This part holds a generator regulator's circuit board while liquid resin is poured round it, then mounts the unit on a vibrating metal panel. Sizes are in mm, from the panel face and the centre of the screw pattern.

- Four M5 screws on 115 (y) x 80 (x); they must clamp without loading the resin, and their holes must stay dry.
- Board 129 x 94 x 1.6, underside at 4.5, cut back to a 7.25 radius round each screw axis. Leads reach down to 3.1.
- The board may be touched within 9 of each screw axis and at x, y: (-22, -62), (18, -62), (45, -38.5), (45, 38.3), (45, 9), (-45, 10), (-45, -38), (0, 62), (-3, -3).
- Resin level 10.4; it must flow under the board.
- Live leads must be insulated from the panel.
- Room 150 x 110; air -40 to 70 °C.
- 50,000 a year.

The part is an open, insulating basin with four dry screw holes. At 50,000 a year it is injection moulded, in flame-retardant glass-filled nylon, with a straight pull.

It measures 135 x 100 x 12 mm, so the rim stands 1.6 mm above the resin. Inner and outer faces lean the same 1°, which keeps the wall at 1.8 mm. The 2 mm floor leaves 1.1 mm for resin below the leads.

Each screw passes through a hollow boss as tall as the rim. The boss carries the clamp force straight to the panel and keeps resin out. Its bore is 6 mm at the narrowest and widens towards the panel for draft.

Ribs 1.4 mm thick tie each boss to two walls. They run 8.7 mm inward from the screw axis, so their ends also carry the board. Nine tapered posts, 2.4 mm at the foot, support it at the permitted spots. All stop at 4.5 mm, leaving 2.5 mm for resin to flow underneath.

The part in CadQuery (millimetres):

```python
"""Tray."""

from math import atan, degrees, radians, tan
import cadquery as cq

TRAY_W, TRAY_L, TRAY_H, TRAY_R = 100, 135, 12, 2.8
WALL, DRAFT, RIM_R = 1.8, 1, 0.4
FLOOR, RIB = 2, 1.4
MOUNT_X, MOUNT_Y, MOUNT_D, BOSS_D = 80, 115, 6, 13.5  # four M5 screws in the alternator's terminal box
LEDGE_REACH = 8.7  # from a boss's axis inward
POST_D, POSTS = 2.4, [(-22, -62), (18, -62), (45, -38.5), (45, 38.3), (45, 9), (-45, 10), (-45, -38), (0, 62), (-3, -3)]
BOARD_Z = 4.5
RIM = cq.Plane(origin=(0, 0, TRAY_H), xDir=(1, 0, 0), normal=(0, 0, -1))  # facing down
MOUNTS = [(sx * MOUNT_X / 2, sy * MOUNT_Y / 2) for sx in (-1, 1) for sy in (-1, 1)]


def tray_room():
    """The inside of the tray."""
    outline = cq.Sketch().rect(TRAY_W - 2 * WALL, TRAY_L - 2 * WALL).vertices().fillet(TRAY_R - WALL)
    return (
        cq.Workplane(RIM)
        .placeSketch(outline)
        .extrude(TRAY_H - FLOOR, taper=DRAFT)
        .faces("<Z")
        .edges()
        .fillet(RIB / 2)
    )


def make_tray():
    outline = cq.Sketch().rect(TRAY_W, TRAY_L).vertices().fillet(TRAY_R)
    tray = (
        cq.Workplane(RIM)
        .placeSketch(outline)
        .extrude(TRAY_H, taper=DRAFT)
        .faces("<Z")
        .edges()
        .fillet(WALL)
        .cut(tray_room())
    )
    floor = cq.Workplane("XY", origin=(0, 0, FLOOR))
    bosses = (
        floor.pushPoints(MOUNTS)
        .circle(BOSS_D / 2 + (TRAY_H - FLOOR) * tan(radians(DRAFT)))
        .extrude(TRAY_H - FLOOR, taper=DRAFT)
    )
    tray = tray.union(bosses)
    # Ribs tie each boss to two walls and, with the posts, carry the board
    reach = LEDGE_REACH + (TRAY_W - MOUNT_X - WALL) / 2
    for size, spacing in (((reach, RIB), (TRAY_W - WALL - reach, MOUNT_Y)), ((RIB, reach), (MOUNT_X, TRAY_L - WALL - reach))):
        ribs = floor.rarray(*spacing, 2, 2).rect(*size).extrude(BOARD_Z - FLOOR, taper=DRAFT)
        tray = tray.union(ribs)
    posts = (
        floor.pushPoints(POSTS)
        .circle(POST_D / 2)
        .extrude(BOARD_Z - FLOOR, taper=degrees(atan(0.1 / (BOARD_Z - FLOOR))))
    )
    holes = (
        cq.Workplane("XY")
        .pushPoints(MOUNTS)
        .circle(MOUNT_D / 2 + TRAY_H * tan(radians(DRAFT)))
        .extrude(TRAY_H, taper=DRAFT)
    )
    return tray.union(posts).cut(holes).faces(">Z").edges().fillet(RIM_R)


result = make_tray()
```
